A bare copper comb at 450 V DC lies across the tops of four fuse holders, and people change fuses just below it. Design the insulation that keeps their fingers off.

Take the holders' tops and the rear face of the comb's pins as datum, with the comb's middle as centre. The strip is 57.4 mm long and 1.52 mm thick. Its underside is 1.9 mm up, and it reaches 13 mm forward. Four pins bend down from its rear edge into the holders, at 17.8 mm pitch; the third is 9 mm wide, the others 4 mm.

Behind the third pin stands a lead's sleeve, 1.2 mm behind the datum face. Comb and cover go into the box together through its front opening, whose left edge is 37.2 mm from the centre.

The cover must not slide off the comb in service. The air around it reaches about 47 °C, and the plastic must not feed a flame. Small tools only; 4,000 a year.

The strip and all its pins lie within one bent section, so one extruded profile can enclose them. The profile is flame-retardant PC-ABS, sawn to 69 mm, and its die is a small tool.

The slot follows the strip and its bend with 0.2 mm of play on each face. It is open below along the full length, so the cover slides on from one end and the pins pass whatever their width. The walls above, below and in front are 1.7 mm. The rear lip ends 1.1 mm behind the pins, which just clears the lead's sleeve.

At each end the cover reaches (69 - 57.4)/2 = 5.8 mm past the copper. The open ends are only 1.9 mm high, too low for a finger. The left end stays 2.7 mm inside the box's opening.

Once the cover is on, a 4 mm lug is pushed up hot out of the lower wall at each end of the strip. The lugs stand 1 mm into the slot and stop the cover sliding either way.

The part in OpenSCAD (millimetres):

```openscad
// Comb cover.

$fn = 96;

HOLDER_W = 17.8;
// comb pins 4 x 1.5 at 17.8
BLADE_W = 4;
BLADE_T = 1.52;
BLADE_L = 12;
COMB_W = 13;
COMB_RISE = 1.9;
COVER_L = 69;
COVER_LIP = 1.1;
COMB_L = 3 * HOLDER_W + BLADE_W;
COMB_PLAY = 0.2;
STAKE_D = 4;
STAKE_H = 1;
CORNER_R = 0.6;
eps = 0.01;

staked = true;

function arc(centre, radius, from, to, steps = $fn / 4) =
    [for (i = [0:steps])
        let (a = from + (to - from) * i / steps)
        centre + radius * [cos(a), sin(a)]];

// Section of bent sheet: a level run from x = start, bent down to y = bottom.
// The corner is where the middle lines meet, the radius is that inside the bend.
module bent_strip(start, corner, bottom, thickness, radius) {
    half = thickness / 2;
    centre = corner - (radius + half) * [1, 1];
    polygon(concat(
        [[start, corner.y + half]],
        arc(centre, radius + thickness, 90, 0),
        [[corner.x + half, bottom], [corner.x - half, bottom]],
        arc(centre, radius, 0, 90),
        [[start, corner.y - half]]
    ));
}

module comb_section(play) {
    level = COMB_RISE + BLADE_T / 2;
    bent_strip(-COMB_W - play, [-BLADE_T / 2, level], -BLADE_L,
               BLADE_T + 2 * play, BLADE_T - play);
}

module cover_section() {
    width = COVER_LIP + COMB_W + COMB_RISE;
    difference() {
        translate([COVER_LIP - width, 0])
            offset(r = CORNER_R) offset(delta = -CORNER_R)
                square([width, 2 * COMB_RISE + BLADE_T]);
        comb_section(COMB_PLAY);
    }
}

module at_stakes() {
    for (end = [1, -1])
        translate([end * (COMB_L + STAKE_D) / 2, STAKE_D - COMB_W, 0])
            children();
}

module cover() {
    difference() {
        rotate([90, 0, 90])
            linear_extrude(COVER_L, center = true)
                cover_section();
        if (staked)
            at_stakes()
                translate([0, 0, -eps])
                    cylinder(d = STAKE_D, h = STAKE_H + eps);
    }
    // a lug, pushed up hot at each end of the strip, keeps the cover over the live copper
    if (staked)
        at_stakes()
            translate([0, 0, COMB_RISE - COMB_PLAY - eps])
                cylinder(d = STAKE_D, h = STAKE_H + eps);
}

cover();
```
